Users of a benchtop dispensing robot set the head higher for tall work and sometimes fit other tools, and this plate carries whatever hangs on the vertical slide, up to 3 kg with its centre 46 mm in front of the plate. From the slide's centre line and the Z unit's underside, it bolts to two upright pads 14 mm wide at ±48 mm, with M4 threads at heights 143, 167 and 191; a fixed cover passes 6 mm behind it. A cartridge clamp sits at height 142 on two M5 threads 28 mm apart, and a valve hangs near the bottom on two M4 screws 48 mm apart and needs its own height setting. Make 300 a year.

Adjustment is the main demand, and rows of holes give it without slides that could slip. The plate is 10 mm 6061, milled to 110 x 206 mm, with the lower part narrowed to 76 mm.

Along each side run eleven counterbored M4 holes at 12 mm pitch. The pads' threads are 24 mm apart, so any three alternate holes fit, and the plate can go up in 12 mm steps to 72 mm. At the pads the weight makes 29.4 x 0.056 = 1.65 N m, only 34 N over the 48 mm screw pattern.

Two columns of eight M4 threads at 9.5 mm pitch set the valve's height. A further field of M4 threads takes other tools. The cartridge clamp's M5 screws come from behind, with their heads sunk 5.2 mm, so nothing stands out towards the cover.

The part in FreeCAD (millimetres):

```python
"""Tool plate."""

import FreeCAD as App
import Part
from FreeCAD import Vector

PY = Vector(0, 1, 0)
NY = Vector(0, -1, 0)
CLEARANCE = {3: 3.4, 4: 4.5, 5: 5.5, 6: 6.6}
COUNTERBORE = {3: 6, 4: 7.5, 5: 9.5}
CHEEK_T = 14
TOOL_Y, TOOL_Z, TOOL_HALF, TOOL_WAIST, TOOL_KINK = (-47, -37), (-6, 200), 55, 38, (51, 66)
TOOL_ROW = [TOOL_Z[1] - 9 - 12 * k for k in range(11)]  # any three that lie 24 apart take the plate's screws
POST_X, POST_ROW = 24, [3.5 + 9.5 * k for k in range(8)]  # from the lowest holes a half-inch needle reaches the table
CLAMP_Z = 142


def both(v, centre=0):
    return centre - v, centre + v


def facing(axis, y, xs, zs):
    return [(Vector(x, y, z), axis) for x in xs for z in zs]


TOOL_HOLES = facing(NY, TOOL_Y[0] + 4.2, both(TOOL_HALF - CHEEK_T / 2), TOOL_ROW)
CLAMP_SEATS = facing(PY, TOOL_Y[1] - 5.2, both(14), [CLAMP_Z])


def rod(d, zs, places):
    return [Part.makeCylinder(d / 2, zs[1] - zs[0], point + axis * zs[0], axis) for point, axis in places]


def symmetric(corners):
    """The corners of one half, then their images across x = 0."""
    return [*corners, *[(-x, z) for x, z in reversed(corners)]]


def clearance(seats, size, grip, sunk):
    """Screw holes that reach grip below the seats, with counterbores that reach sunk above them."""
    return rod(CLEARANCE[size], (-grip, 0), seats) + rod(COUNTERBORE[size], (0, sunk), seats)


def tapped(seats, size, depth):
    """Through threads that begin at the seats."""
    return rod(size, (-depth, 0), seats)


thick, front = TOOL_Y[1] - TOOL_Y[0], TOOL_Y[0]
shape = symmetric([(TOOL_WAIST, TOOL_Z[0]), (TOOL_WAIST, TOOL_KINK[0]), (TOOL_HALF, TOOL_KINK[1]), (TOOL_HALF, TOOL_Z[1])])
points = [Vector(x, front, z) for x, z in shape]
plate = Part.Face(Part.makePolygon(points + points[:1])).extrude(PY * thick)

# the two inner corners above the waist
corners = [
    e for e in plate.Edges
    if abs(abs(e.CenterOfMass.x) - TOOL_WAIST) < 0.01 and abs(e.CenterOfMass.z - TOOL_KINK[0]) < 0.01
]
plate = plate.makeFillet(7, corners)

holes = clearance(TOOL_HOLES, 4, thick - 4.2, sunk=4.2)
holes += tapped(facing(NY, front, (-25, 0, 25), [85 + 19 * k for k in range(6)]), 4, thick)  # for other tools
holes += tapped(facing(NY, front, both(POST_X), POST_ROW), 4, thick)
holes += clearance(CLAMP_SEATS, 5, thick - 5.2, sunk=5.2)

result = plate.cut(holes)
Part.show(result)
```
